- Grips six lines where they leave a drag chain, so that its 70 mm stroke can't tug at plugs and fittings. One clamp stands at each end of the chain.
- The lines lie side by side, in this order: four polyurethane tubes of 4 mm, a cable of 6 mm, a cable of 4.2 mm.
- Datum: the chain's end pin, 9.5 mm above the flat face that chain and clamp both stand on. The lines run at that height. The chain is 38 mm wide inside.
- Room along the lines: from 9 mm behind the pin, where the link ends, to 27 mm.
- Room across: at the moving end, a shelf passes 25.5 mm from the chain's middle.
- The lines are laid in sideways, with their ends already fitted.
- Clean room, 15 to 30 °C.
- 1,200 pieces a year, four in each port.

Lines that already carry their plugs can't be threaded through holes, so the clamp is split along their middle plane. Each half is 9.5 mm high, which keeps the lines level with the chain's pins. The second half is the first one turned over about its long axis, so the uneven row of grooves still meets and one piece serves for both.

The halves are milled from acetal; 1,200 simple bars a year need no mould. Grooves of 4 and 6 mm have their centres 0.15 mm beyond the parting face. Closed, a 4 mm groove is 3.7 mm high: it grips a tube without shutting its bore. Webs of 1.6 mm part the lines.

Two M3 screws pass through both halves, 43 mm apart and outside the outer lines. That makes the bar 50 mm long, so its end stays 0.5 mm off the shelf. Along the lines it measures 10 mm.

The model, in FreeCAD:

```python
"""Stage line clamp: one half, with its foot down.

The origin is the middle of the foot, 9.5 mm below the chain's end pin and 16 mm behind it.
X runs across the lines, from the first tube to the last cable, and Y along them.
"""

import FreeCAD as App
import Part
from FreeCAD import Vector

UP = Vector(0, 0, 1)
REAR = Vector(0, 1, 0)
CLEAR = {2.5: 2.9, 3: 3.4, 4: 4.5, 5: 5.5, 6: 6.6, 8: 9}


def both(half, middle=0):
    return (middle - half, middle + half)


def row(pitch, count, middle=0):
    return tuple(middle + pitch * (k - (count - 1) / 2) for k in range(count))


TUBE_D = 4
STAGE_CABLE = ("10x0.14 screened chain cable", 6)
CLAMP_CABLE = ("5x0.14 chain cable", 4.2)
TUBE = ("PU hose 4x2.5", TUBE_D)
CHAIN_FOOT = 9.5
CLAMP_W, CLAMP_WEB, CLAMP_BITE = 10, 1.6, 0.15  # a split clamp: along its lines, between the lines, and what each half squeezes them by

# width is the chain's inside, lines are what lies side by side in it
width = 38
lines = (*[TUBE] * 4, STAGE_CABLE, CLAMP_CABLE)

# Two like halves that grip lines side by side. lanes are the middles of the grooves, holes those of the screws.
length = width + 12
height = CHAIN_FOOT
grooves = tuple(round(d) for _, d in lines)
lanes = tuple((sum(grooves[:n]) - sum(grooves[n + 1:])) / 2 + web for n, web in enumerate(row(CLAMP_WEB, len(grooves))))
holes = both(width / 2 + 2.5)

half = Part.makeBox(length, CLAMP_W, height, Vector(-length / 2, -CLAMP_W / 2, 0))
for x, d in zip(lanes, grooves):
    half = half.cut(Part.makeCylinder(d / 2, CLAMP_W, Vector(x, -CLAMP_W / 2, height + CLAMP_BITE), REAR))
for x in holes:
    half = half.cut(Part.makeCylinder(CLEAR[3] / 2, height, Vector(x, 0, 0), UP))

result = half
Part.show(result)
```
